- One sheet of a servo motor's stator core; 90,000 a year make 1,500 stacks, each 30 mm long.
- Datum: the motor's axis, with one tooth along X.
- Inside it turns a ten-pole rotor, 53 mm across, at up to 6,000 rpm (500 Hz). Each pole sends 0.26 mWb through the stack.
- Twelve coils are wound straight on the teeth: 82 turns of 0.6 mm wire each. The needle needs a 2.4 mm lane between coils.
- An insulating cap at each end of a tooth has a 1.8 mm peg at radius 39.
- The stack is shrunk into an aluminium housing with an 88 mm bore, which may warm by 100 K. Resin is poured in afterwards.
- Peak torque is 8.5 N m.
- Sheets must line up in a stacking fixture.

At 90,000 a year a progressive die pays, and M400-50A sheet, 0.5 mm thick, suits it. Thinner sheet would lose less at 500 Hz but means more sheets to stamp and stack, so I accept the loss.

The bore of 54 mm leaves 0.5 mm round the rotor. Teeth 7 mm wide carry 0.26 mWb / (7 × 30 mm²) = 1.2 T. The yoke is 4.2 mm at its thinnest behind the slots and carries half of that flux at 1.0 T. The slot mouths are 3 mm wide, so that the needle can work through them, and slot corners have 0.5 mm radii.

The outside is 88.1 mm for a 0.1 mm shrink fit. At 100 K the aluminium outgrows the steel by 0.097 mm, so the fit only centres, and the resin has to hold when hot. Twelve round notches in the rim index the stack and later let resin through. A 2 mm hole in each tooth's root takes the cap's peg.

The part in CadQuery (millimetres):

```python
"""Stator lamination."""

import math
import cadquery as cq

BORE_D = 88
TEETH = 12
SHEET = 0.5
TOOTH_PITCH = 360 / TEETH
STATOR_BORE = 54
STATOR_GRIP = 0.1  # the shrink fit centres the stack; when the housing is hot, the potting carries its torque and its heat
TOOTH_W, SHOE_X, YOKE_X, SLOT_MOUTH, PUNCH_R = 7, 28.5, 38.5, 3, 0.5
NOTCH_D = 2
PEG_X = 39
PEG_HOLE = 2


def slot_edge(x, gap):
    """How far from its tooth's middle, at x, a line lies that keeps half the gap from the middle of the slot."""
    half = math.radians(TOOTH_PITCH / 2)
    return x * math.tan(half) - gap / 2 / math.cos(half)


def slot_corners():
    """One slot, with its middle along X: from inside the bore, round the shoe, up the tooth to the yoke, and back."""
    half = math.radians(TOOTH_PITCH / 2)
    c, s = math.cos(half), math.sin(half)
    side = [(SHOE_X, slot_edge(SHOE_X, SLOT_MOUTH)), (SHOE_X, TOOTH_W / 2), (YOKE_X, TOOTH_W / 2)]
    side = [(STATOR_BORE / 2 - 1.5, -SLOT_MOUTH / 2)] + [(x * c + y * s, y * c - x * s) for x, y in side]
    return side + [(YOKE_X / c, 0)] + [(x, -y) for x, y in side[::-1]]


def stator_plate():
    """A tooth lies along X."""
    corners = slot_corners()
    profile = cq.Sketch().polygon(corners + corners[:1]).vertices().fillet(PUNCH_R)
    slot = cq.Workplane("XY").placeSketch(profile).extrude(SHEET).val()
    return (
        cq.Workplane("XY")
        .circle((BORE_D + STATOR_GRIP) / 2)
        .circle(STATOR_BORE / 2)
        .extrude(SHEET)
        .polarArray(0, TOOTH_PITCH / 2, 360, TEETH)
        .cutEach(lambda loc: slot.moved(loc), True)
        .polarArray(BORE_D / 2, 0, 360, TEETH)  # for the stacking fixture; later the resin runs through them
        .circle(NOTCH_D / 2)
        .cutThruAll()
    )


lamination = stator_plate().polarArray(PEG_X, 0, 360, TEETH).circle(PEG_HOLE / 2).cutThruAll()

result = lamination
```
